All supplies of a welding robot enter through one panel, which closes an earthed cast box with a face of 224 × 128 mm and a mouth of 192 × 96 mm, tapped M4 at (±103, ±55) and (0, ±55) mm from the centre. It holds four flanged sockets from outside, each with M3 screws: 200 V power at (0, 0), body 35 × 73 mm, screws at ±16 and ±42 mm; signal at (−60, 18), body 26 mm, screws at ±14 and ±14 mm; welding current at (50, −13), body 30 mm, screws at ±19 mm; gas at (−60, −22), body 14 mm, screws at ±13 mm. It must bear plugs being pushed and pulled by hand in a dusty hall, and 1,200 a year are needed.

This is a flat plate with many accurately placed holes, which suits laser cutting from S235 sheet, with powder coating against rust. The M3 threads are masked, as the coat would clog them.

Coated all over, the plate would have no sure path to earth, and a chafed 200 V wire could make it live under the hand that plugs in. Before coating, a 9 mm ring round each M4 hole is therefore masked on the outside too, so that 8 mm toothed lock washers under the screw heads bite bare steel and earth the plate through the box's bare threads. These six screws go in without the robot's usual threadlocker, which could insulate them; the washers keep them tight instead.

Wires crowd the room behind the panel, so nuts there would be awkward to hold. The plate is therefore 4 mm thick and tapped: an M3 thread of 0.5 mm pitch gets eight turns, and all twelve socket screws go in from outside.

The outline is 220 × 124 mm with 8 mm corners, 2 mm inside the box's edges all round. Each cut-out is 1 mm larger than its socket's body: 36 × 74, 27, 31 and 15 mm. The small screws then locate the sockets, and the bodies don't bind. Six 4.5 mm holes take the M4 screws, including one in the middle of each long side.

The part in build123d (millimetres):

```python
"""Connector plate."""

import copy
import math
from collections import namedtuple
from build123d import *

CUT = Mode.SUBTRACT
Metric = namedtuple("Metric", "pitch drill clear head key bore")
METRIC = {3: Metric(0.5, 2.5, 3.4, 5.5, 2.5, 6.5), 4: Metric(0.7, 3.3, 4.5, 7, 3, 8), 5: Metric(0.8, 4.2, 5.5, 8.5, 4, 10),
          6: Metric(1, 5, 6.6, 10, 5, 11), 8: Metric(1.25, 6.8, 9, 13, 6, 15), 10: Metric(1.5, 8.5, 11, 16, 8, 18),
          12: Metric(1.75, 10.2, 13.5, 18, 10, 20), 16: Metric(2, 14, 17.5, 24, 14, 26)}
DRILL_POINT = 0.18  # height of a 140 degree point, in diameters


def level(z, x=0, y=0):
    """Sketch plane (x, y), looking up."""
    return Plane((x, y, z), (1, 0, 0), (0, 0, 1))


def across(x, y=0, z=0):
    """Sketch plane (y, z), looking to the rear."""
    return Plane((x, y, z), (0, 1, 0), (1, 0, 0))


def over(plane):
    """The same plane, looking the other way."""
    return Plane(plane.origin, plane.x_dir, -plane.z_dir)


def corners(x0, x1, y0, y1, *radius):
    return [(x0, y0, *radius), (x1, y0, *radius), (x1, y1, *radius), (x0, y1, *radius)]


def outline(points):
    """A face through corners (x, y) or (x, y, radius)."""
    spots, turns = [Vector(p[0], p[1]) for p in points], []
    for k, point in enumerate(points):
        here = spots[k]
        back, ahead = (spots[k - 1] - here).normalized(), (spots[(k + 1) % len(spots)] - here).normalized()
        if len(point) > 2:
            half = math.acos(back.dot(ahead)) / 2
            leg, rise = point[2] / math.tan(half), point[2] / math.sin(half) - point[2]
            turns.append((here + back * leg, here + (back + ahead).normalized() * rise, here + ahead * leg))
        else:
            turns.append((here,))
    edges = []
    for turn, following in zip(turns, turns[1:] + turns[:1]):
        if len(turn) > 1:
            edges.append(Edge.make_three_point_arc(*turn))
        if (following[0] - turn[-1]).length > 1e-6:
            edges.append(Edge.make_line(turn[-1], following[0]))
    return Face(Wire(edges))


def disc(diameter, x=0, y=0):
    return Face(Wire.make_circle(diameter / 2, level(0, x, y)))


def pad(face, plane, height, draft=0, edge=0, mode=Mode.ADD):
    """Extrudes a sketch from a plane, with draft, and with a radius on the far edge."""
    way = plane.z_dir * math.copysign(1, height)
    face = plane * face
    face = face if face.normal_at().dot(way) > 0 else -face
    solid = Solid.extrude_taper(face, way * abs(height), draft) if draft else Solid.extrude(face, way * abs(height))
    if edge:
        solid = solid.fillet(edge, solid.faces().sort_by(Axis((0, 0, 0), way))[-1].edges())
    add(solid, mode=mode)


def spun(profile):
    return Solid.revolve(Plane.XZ * outline(profile), 360, Axis.Z)


def pins(diameter, points, plane, height, mode=Mode.ADD):
    add([Solid.extrude(plane * disc(diameter, *p), plane.z_dir * height) for p in points], mode=mode)


class Screws:
    """A screw pattern. Its plane is the joint face and looks toward the heads; grip is the clamped thickness."""

    def __init__(self, size, length, grip, points, plane=Plane.XY, flip=False, sunk=0, washer=0):
        self.size, self.length, self.grip, self.sunk, self.washer, self.metric = size, length, grip, sunk, washer, METRIC[size]
        self.points = [(x, -y) for x, y in points] if flip else points
        self.plane = over(plane) if flip else plane
        self.thread_depth = math.ceil(length - grip - washer + 1.5 * self.metric.pitch)
        self.drill_depth = math.ceil(self.thread_depth + 2 * self.metric.pitch)

    def on(self, plane):
        """The same pattern in another piece's frame."""
        other = copy.copy(self)
        other.plane = plane
        return other

    def spots(self, height=0):
        return [self.plane.location * Pos(x, y, height) for x, y in self.points]

    def heads(self):
        return self.spots(self.grip + self.washer)

    def tap(self):
        r, core, end = self.size / 2, self.metric.drill / 2, self.drill_depth
        hole = spun([(0, 0.01), (r, 0.01), (r, -self.thread_depth), (core, -self.thread_depth), (core, -end), (0, -end - 2 * core * DRILL_POINT)])
        add([spot * hole for spot in self.spots()], mode=CUT)

    def clear(self):
        pins(self.metric.clear, self.points, self.plane, self.grip, CUT)
        if self.sunk:
            pins(self.metric.bore, self.points, self.plane.offset(self.grip), self.sunk, CUT)

    def threads(self):
        return [{"male": False, "d": self.size, "pitch": self.metric.pitch, "from": list(a.position), "to": list(b.position)}
                for a, b in zip(self.spots(), self.spots(-self.thread_depth))]


BOX_END = 325
PANEL_MID, PANEL_THICK = 76, 4
POWER_SOCKET_AT, SIGNAL_SOCKET_AT, WELD_SOCKET_AT, GAS_INLET_AT = (0, 0), (-60, 18), (50, -13), (-60, -22)
# They earth the plate: mask a 9 mm ring round each hole on the outside before coating; fit 8 mm toothed lock washers, and no threadlocker
PANEL_SCREWS = Screws(4, 14, PANEL_THICK, corners(-103, 103, -55, 55) + [(0, -55), (0, 55)], across(BOX_END, 0, PANEL_MID))
SOCKET_HOLES = [(POWER_SOCKET_AT, corners(-16, 16, -42, 42)), (SIGNAL_SOCKET_AT, corners(-14, 14, -14, 14)),
                (WELD_SOCKET_AT, [(-19, 0), (19, 0)]), (GAS_INLET_AT, [(-13, 0), (13, 0)])]
SOCKET_SCREWS = Screws(3, 8, 4, [(y + u, z + v) for (y, z), holes in SOCKET_HOLES for u, v in holes], level(PANEL_THICK))


def pierced(face, *holes):
    """A flat blank less its holes, each a face or (diameter, points)."""
    cuts = [cut for hole in holes for cut in ([hole] if isinstance(hole, Face) else [disc(hole[0], *p) for p in hole[1]])]
    return Face(face.outer_wire(), [cut.outer_wire() for cut in cuts])


def passing(screws):
    return screws.metric.clear, screws.points


def connector_plate_flat():
    y, z = POWER_SOCKET_AT
    return pierced(outline(corners(-110, 110, -62, 62, 8)), passing(PANEL_SCREWS), outline(corners(y - 18, y + 18, z - 37, z + 37, 2)),
                   (27, [SIGNAL_SOCKET_AT]), (31, [WELD_SOCKET_AT]), (15, [GAS_INLET_AT]))


with BuildPart() as plate:
    pad(connector_plate_flat(), Plane.XY, PANEL_THICK)
    SOCKET_SCREWS.tap()

result = plate.part
```
